- This guard covers the water outlet on top of a pool robot, directly over a spinning impeller.
- Datum: the pump's axis, with z = 0 on the cover's seat.
- The seat is a recess of 90 x 71 mm, 1 mm deep, in the robot's deck. It surrounds a 66.6 mm hole.
- Two bosses in the seat, at x = ±39 mm, are cored right through for 2.9 mm screws, 11 mm deep.
- The pump's duct, 63 mm in bore, ends at z = -11.5. The impeller's screw reaches z = -13.9.
- About 15 m³/h flows straight up and should stay a straight jet.
- A 5.6 mm child's finger probe must not pass.
- The owner takes the cover off to clean the impeller.
- Full sun and chlorine. 40,000 a year.

Bars close enough to stop a 5.6 mm probe block about a quarter of the jet's width. I lay them in two layers, but these meet at z = -5, where the water still has to pass between all of them. The gain is in the mould.

Four louvres, 2 mm thick and 8.6 mm deep, stand at 12.4 mm pitch. Below them, one vane of 1.4 mm lies under the middle of each of the five slots. Seen from above, the widest gap is 5.3 mm. All the blades stand upright, which keeps the jet straight.

Blades held only at the ring, up to 62 mm apart, are too limp to keep their gaps. About 2 N sideways at mid-span spreads a louvre and a vane from 4.5 to 5.6 mm, and the probe passes toward the impeller. So three cross ribs, 1.4 mm thick, at x = 0 and ±12.4 mm, run from z = -11 to 0 and join every blade they cross. They cut the free span to 18 mm at most, so that it takes over 20 N to let the probe in, and cover another 6% of the outlet. The middle rib also ties the outer vanes to the ring where the gap between them is widest.

The layers suit the injection mould: one half forms the gaps between the louvres, the other those between the vanes, without slides. The steel between the blades is over 10 mm thick; in a single layer it would be about 5 mm.

A 66 mm ring round the blades passes through the deck's hole and ends at z = -11, 0.5 mm above the duct. The plate is 86 x 70 x 3.6 mm with bevelled top edges. Two pockets sink all but 0.2 mm of the screw heads, leaving 1.4 mm under each. ASA is chosen for the sun.

CAD program (CadQuery, mm):

```python
"""Outlet cover."""

from math import radians, tan
import cadquery as cq

RIB = 2
DRAFT = 0.7
SIDES = (1, -1)  # left, right
CLEAR = {2.9: 3.3, 3: 3.4, 3.5: 4, 4: 4.4, 4.2: 4.7}
OUTLET_D = 62
VANE_T, VANE_H = 1.4, 6
GRILLE_W = 86
GRILLE_L = 70
GRILLE_R = 13
GRILLE_T = 3.6
GRILLE_SCREW_X = 39
LOUVRES = 4
LOUVRE_H = 8.6
LOUVRE_PITCH = OUTLET_D / (LOUVRES + 1)


def lean(height, draft=DRAFT):
    """How far a drafted wall of this height leans."""
    return abs(height) * tan(radians(draft))


def post(d, z0, z1, draft=DRAFT):
    """A round post or pin, d across at z0, that narrows by its draft toward z1."""
    return cq.Workplane(obj=cq.Solid.makeCone(
        d / 2, d / 2 - lean(z1 - z0, draft), abs(z1 - z0),
        cq.Vector(0, 0, z0), cq.Vector(0, 0, 1 if z1 > z0 else -1),
    ))


def rounded_box(w, l, r, levels, at=(0, 0)):
    """A solid with round corners, w x l less the inset at each (z, inset)."""
    outlines = [
        cq.Sketch()
        .rect(w - 2 * inset, l - 2 * inset)
        .vertices()
        .fillet(max(r - inset, 0.3))
        .moved(cq.Location(cq.Vector(*at, z)))
        for z, inset in levels
    ]
    return cq.Workplane("XY").placeSketch(*outlines).loft(ruled=True)


def block(w, l, r, z0, z1, at=(0, 0), draft=DRAFT):
    """A block with round corners, w x l at z0, that narrows by its draft toward z1."""
    return rounded_box(w, l, r, [(z0, 0), (z1, lean(z1 - z0, draft))], at)


def rib(x0, x1, y0, y1, z0, z1):
    """A rib that thins by its draft toward z1."""
    w, l, inset = abs(x1 - x0), abs(y1 - y0), lean(z1 - z0)
    return (
        cq.Workplane("XY", origin=((x0 + x1) / 2, (y0 + y1) / 2, z0))
        .rect(w, l)
        .workplane(offset=z1 - z0)
        .rect(w - 2 * inset, l - 2 * inset)
        .loft(ruled=True)
    )


def hole(d, z0, z1):
    return cq.Workplane("XY", origin=(0, 0, z0)).circle(d / 2).extrude(z1 - z0)


GRILLE_SEAT = 1.4

low = GRILLE_T - LOUVRE_H
foot = low - VANE_H

cover = (
    rounded_box(GRILLE_W, GRILLE_L, GRILLE_R, [(0, 0), (GRILLE_T - 1.6, 0.04), (GRILLE_T - 0.5, 0.9), (GRILLE_T, 2.8)])
    .union(post(OUTLET_D + 2 * RIB, 0, foot))
    .cut(post(OUTLET_D - 0.2, GRILLE_T + 1, low))
    .cut(post(OUTLET_D - 0.2 - 2 * lean(LOUVRE_H + 1), low, foot, draft=-DRAFT))
)

for k in range(LOUVRES):
    y = (k - (LOUVRES - 1) / 2) * LOUVRE_PITCH
    cover = cover.union(rib(-40, 40, y - RIB / 2, y + RIB / 2, low, GRILLE_T).intersect(hole(OUTLET_D + 1, low, GRILLE_T)))
for k in range(LOUVRES + 1):
    y = (k - LOUVRES / 2) * LOUVRE_PITCH
    cover = cover.union(rib(-40, 40, y - VANE_T / 2, y + VANE_T / 2, low, foot).intersect(hole(OUTLET_D + 1, foot, low)))

# Cross ribs keep the blades' gaps; they thin both ways from where the mould's halves meet
for x in (-LOUVRE_PITCH, 0, LOUVRE_PITCH):
    for end in (0, foot):
        cover = cover.union(rib(x - VANE_T / 2, x + VANE_T / 2, -40, 40, low, end).intersect(hole(OUTLET_D + 1, foot, 0)))

for side in SIDES:
    cover = cover.cut(block(14, 6.6, 3.2, GRILLE_SEAT, GRILLE_T + 1, (side * (GRILLE_SCREW_X + 3.7), 0), -2))
    cover = cover.cut(hole(CLEAR[2.9], -1, GRILLE_T).translate((side * GRILLE_SCREW_X, 0, 0)))

result = cover
```
